A 400 W servo motor turns a robot's waist through a toothed belt, and needs its pulley. All distances run from the motor's mounting face: the 14 mm shaft has a 16 mm shoulder ending at 3.3 mm and its tip at 24 mm, with a 5 mm key 10 mm long and an M5 thread in the end for a screw and a washer of 20 x 1.5 mm. The HTD 3M belt, 9 mm wide, has its middle at 20.25 mm and drives 54 teeth at two thirds of motor speed; the other pulley guides its edge away from the motor. A cast floor lies at 32 mm. Peak torque is 3.8 N m, top speed 4,200 rpm, and the yearly number 1,000.

Two thirds of 54 gives 36 teeth and a diameter of 33.6 mm. The belt has 10.5 mm of room for its 9 mm, from 15 to 25.5 mm off the motor face, and the teeth fill all but the first 1.5 mm of it. One flared rim on the motor side is enough, since the other pulley guards the far edge.

A 22 mm hub reaches back to the shaft's shoulder. The end screw therefore clamps the pulley against a solid face, and the key only has to carry torque: 3.8 N m at 7 mm radius is 544 N, or 54 MPa on 5 x 2 mm of flat key side.

The washer must press on the pulley and not on the shaft. Its seat lies at 24.5 mm, half a millimetre past the tip, in a recess 1 mm deep. Washer and a low screw head then end about 3 mm short of the cast floor.

It is turned from 6061 for low inertia, grooved and broached. Beside the teeth and the rim, which thins to about 1 mm at its edge, the thinnest place is 1.5 mm of hub at the keyway's corners.

The grooves cannot end square against the rim: a hob would cut the rim away, and a small milling cutter leaves the last millimetre round, in the way of the belt's edge. So a relief 1.5 mm wide and 1.3 mm deep is turned at the rim's foot, 0.1 mm deeper than the grooves, which are milled into it from the open end. The form cutter is 2.6 mm across at the grooves' mouths, and with its axis at the relief's edge it stops 0.2 mm short of the rim. In its middle place the belt bears on 8.25 of its 9 mm, and hard against the rim still on 7.5, counting the teeth's broken edges.

The model, in build123d:

```python
"""Waist motor pulley. z = 0 is the rim's foot, 15 mm off the motor's mounting face, and z points away from the motor."""

import math
from typing import NamedTuple
from build123d import *

LEAD_IN = 0.5
KEYS = {5: (2, 6), 8: (3, 8), 11: (4, 10), 14: (5, 10), 25: (3, 8), 38: (4, 10)}  # DIN 6885 A, by shaft: side, length; the motors are sold with these, and the two hollow shafts take small ones


class Gear(NamedTuple):
    """A strain-wave unit with its crossed-roller bearing; z runs from the output face to the input. Pairs are (diameter, length).
    A cup unit's output is its flexspline. A hat unit's flexspline is fast to the case by its brim, and the output is the circular spline, which is also the bearing's inner ring."""
    size: int
    ratio: int
    output: tuple
    body: tuple
    flange: tuple
    pilot: tuple
    spline: float
    flange_screws: tuple  # count, circle, thread, first angle
    output_screws: tuple
    bore: float
    shaft: tuple
    grams: int
    hat: bool = False

    @property
    def seat(self):
        return self.body[1] + self.flange[1]

    @property
    def members(self):
        """The case, then the output."""
        return ("flexspline", "circular spline") if self.hat else ("circular spline", "flexspline")


class Motor(NamedTuple):
    """An AC servo motor with brake and absolute encoder; the shaft points along z from the flange face."""
    watts: int
    side: float
    length: float
    flange: float
    pilot: tuple
    circle: float
    screw: float
    shaft: tuple
    end_screw: float
    grams: int


class Belt(NamedTuple):
    """A toothed belt stage, HTD 3M."""
    motor_teeth: int
    gear_teeth: int
    centres: float
    width: float


GEARS = {
    "waist": Gear(25, 80, (80, 16), (100, 26), (120, 10), (67, 4.5), 62, (12, 110, 5, 15), (8, 62, 6, 22.5), 29, (38, 70), 2100),  # on an 84 roller circle, for 250 N m of tilt
    "shoulder": Gear(25, 160, (76, 14), (86, 26), (107, 10), (67, 3), 62, (8, 96, 5, 22.5), (16, 69, 4, 11.25), 62.1, (20, 45), 1100, True),
    "elbow": Gear(20, 120, (56, 13), (72, 24), (93, 10), (56, 3), 50, (8, 82, 4, 22.5), (8, 32, 6, 0), 14, (14, 42.5), 980),
    "roll": Gear(17, 50, (50, 12), (63, 29), (79, 8), (48, 3), 43, (6, 71, 4, 0), (6, 34, 4, 0), 19, (25, 65), 800),
    "bend": Gear(14, 100, (36, 7), (42, 9), (55, 8), (38, 4.5), 34, (6, 49, 3, 0), (6, 24, 3, 0), 10, (5, 31), 270),  # a flat special; its input bearings lie in the output hub and the cover
    "twist": Gear(14, 50, (36, 7), (42, 9), (55, 8), (38, 2), 34, (6, 49, 3, 0), (4, 12, 4, 0), 5, (9, 23.5), 230),
}
MOTOR_400 = Motor(400, 60, 110, 6, (50, 3), 70, 4, (14, 24), 5, 1800)
MOTOR_200 = Motor(200, 60, 92, 6, (50, 3), 70, 4, (11, 24), 4, 1400)
MOTOR_100 = Motor(100, 40, 96, 6, (30, 2.5), 46, 4, (8, 24), 3, 700)
MOTOR_33 = Motor(33, 25, 76, 5, (20, 2), 28, 2.5, (5, 11), 2, 260)
MOTORS = {"waist": MOTOR_400, "shoulder": MOTOR_200, "elbow": MOTOR_100, "roll": MOTOR_100, "bend": MOTOR_33, "twist": MOTOR_33}
BELTS = {"waist": Belt(36, 54, 48.7, 9), "roll": Belt(25, 40, 33, 6), "bend": Belt(24, 24, 114, 6)}
BELT_PITCH = 3
BELT_CORD = 0.38
BELT_FLOAT = 1.5
GROOVE_R, GROOVE_DEPTH, TOOTH_R, PULLEY_RIM, RIM_FLARE = 1, 1.2, 0.3, 1.5, 0.4
RELIEF_W, RELIEF_DEPTH = 1.5, 1.3  # turned at the rim's foot, where the groove cutter runs out
PULLEY_Z = {"waist": 53, "roll": 53, "bend": 22}  # the shoulder of the reducer's shaft
BELT_Z = {axis: z + PULLEY_RIM * (axis != "bend") for axis, z in PULLEY_Z.items()}  # where the teeth begin
END_WASHERS, END_GAP = {"waist": (5.3, 20, 1.5), "roll": (3.2, 12, 1), "bend": (2.2, 7, 0.8)}, 0.5  # an end screw clamps the motor's pulley, which stands this far beyond the shaft
MOTOR_Z = {"waist": 80, "shoulder": 49, "elbow": 46, "roll": 73, "bend": 16, "twist": 26}  # the motor's face, along its gear's axis


def polar(radius, angle):
    return radius * math.cos(math.radians(angle)), radius * math.sin(math.radians(angle))


UP = (0, 0, 1)
FLIP = Rot(180, 0, 0)
CUT = Mode.SUBTRACT


def broken(outline, size=LEAD_IN):
    """An anticlockwise (r, z) outline with a lead-in chamfer on each square outside corner; a third number is that corner's own chamfer."""
    out = []
    for k, point in enumerate(outline):
        here = Vector(point[:2])
        back, on = ((Vector(other[:2]) - here).normalized() for other in (outline[k - 1], outline[(k + 1) % len(outline)]))
        leg = point[2] if len(point) > 2 else size
        sharp = here.X > 0 and leg and on.cross(back).Z > 0.99
        out += [(v.X, v.Y) for v in ((here + back * leg, here + on * leg) if sharp else (here,))]
    return out


def turned(outline, at=Location(), mode=Mode.ADD):
    """Revolves an (r, z) outline about the z axis of at."""
    with BuildSketch(Plane(at * Plane.XZ.location)) as section:
        Polygon(*outline, align=None)
    revolve(section.sketch, Axis(at), mode=mode)


def slab(size, z0, z1, at=Location(), radius=0, taper=0, mode=Mode.ADD):
    """A rectangle with rounded corners, drawn from z0 to z1."""
    with BuildSketch(Plane(at * Pos(0, 0, z0) * (FLIP if z1 < z0 else Location()))) as plan:
        RectangleRounded(*size, radius) if radius else Rectangle(*size)
    extrude(plan.sketch, abs(z1 - z0), taper=taper, mode=mode)


def keyway_top(shaft):
    return shaft / 2 + 0.4 * KEYS[shaft][0] + 0.2


def keyway(shaft, z0, z1):
    slab((keyway_top(shaft), KEYS[shaft][0]), z0, z1, Pos(keyway_top(shaft) / 2, 0), mode=CUT)


def pulley_radius(teeth):
    return teeth * BELT_PITCH / (2 * math.pi) - BELT_CORD


def shaft_shoulder(motor):
    return motor.pilot[1] + 0.3


def pinion_z(axis):
    """From a motor's face to the foot of its pulley's rim."""
    return abs(MOTOR_Z[axis] - BELT_Z[axis] - (BELTS[axis].width + BELT_FLOAT) * (axis != "bend"))


def pulley_sizes(axis, on_motor):
    """Teeth, bore, length of relief and teeth, and the hub that reaches back to the shaft's shoulder."""
    belt, motor = BELTS[axis], MOTORS[axis]
    if on_motor:
        return belt.motor_teeth, motor.shaft[0], belt.width + BELT_FLOAT, round(pinion_z(axis) - PULLEY_RIM - shaft_shoulder(motor), 1)
    return belt.gear_teeth, GEARS[axis].shaft[0], belt.width + BELT_FLOAT, 0


def pulley_outline(axis, on_motor):
    """A motor's pulley has a nose or a recess for its end washer; the bend reducer's has a recess for its circlip."""
    teeth, bore, face, hub = pulley_sizes(axis, on_motor)
    r, back, boss = pulley_radius(teeth), -PULLEY_RIM, bore / 2 + 4
    rear, front = [(bore / 2, back)], [(bore / 2, face)]
    if on_motor:
        nose, end = END_WASHERS[axis][1] / 2 + 1, MOTORS[axis].shaft[1] + END_GAP - pinion_z(axis)
        rear, front = [(bore / 2, back - hub), (boss, back - hub), (boss, back)], [(nose, face), (nose, end), (bore / 2, end)]
    elif axis == "bend":
        rear = [(bore / 2, 0), (boss, 0), (boss, back)]
    relief = [(r - RELIEF_DEPTH, 0), (r - RELIEF_DEPTH, RELIEF_W), (r, RELIEF_W)]
    return broken([*rear, (r + 2, back), (r + 2, -RIM_FLARE), (r, 0), *relief, (r, face, LEAD_IN), *front], 0.3)


def tooth_tip(teeth):
    """The centres of a groove on the x axis and of the rounded tooth tip beside it."""
    r = pulley_radius(teeth)
    groove, tip, apart = r - GROOVE_DEPTH + GROOVE_R, r - TOOTH_R, GROOVE_R + TOOTH_R
    return Vector(groove, 0), Vector(polar(tip, math.degrees(math.acos((groove ** 2 + tip ** 2 - apart ** 2) / (2 * groove * tip)))))


axis = "waist"
on_motor = True

teeth, bore, face, hub = pulley_sizes(axis, on_motor)
r, (centre, tip) = pulley_radius(teeth), tooth_tip(teeth)
crest, flank = tip.normalized() * r, centre + (tip - centre).normalized() * GROOVE_R
with BuildSketch() as groove:
    with BuildLine():
        RadiusArc((r - GROOVE_DEPTH, 0), flank, GROOVE_R)
        RadiusArc(flank, crest, -TOOTH_R)
        Polyline(crest, (r + 1, crest.Y), (r + 1, 0))
        mirror(about=Plane.XZ)
    make_face()
with BuildPart() as wheel:
    turned(pulley_outline(axis, on_motor))
    with BuildSketch(Plane.XY.offset(RELIEF_W / 2)):  # the grooves run from the relief out through the open end
        with PolarLocations(0, teeth):
            add(groove.sketch)
    extrude(amount=face, dir=UP, mode=CUT)
    keyway(bore, -PULLEY_RIM - hub, wheel.part.bounding_box().max.Z)

result = wheel.part
```
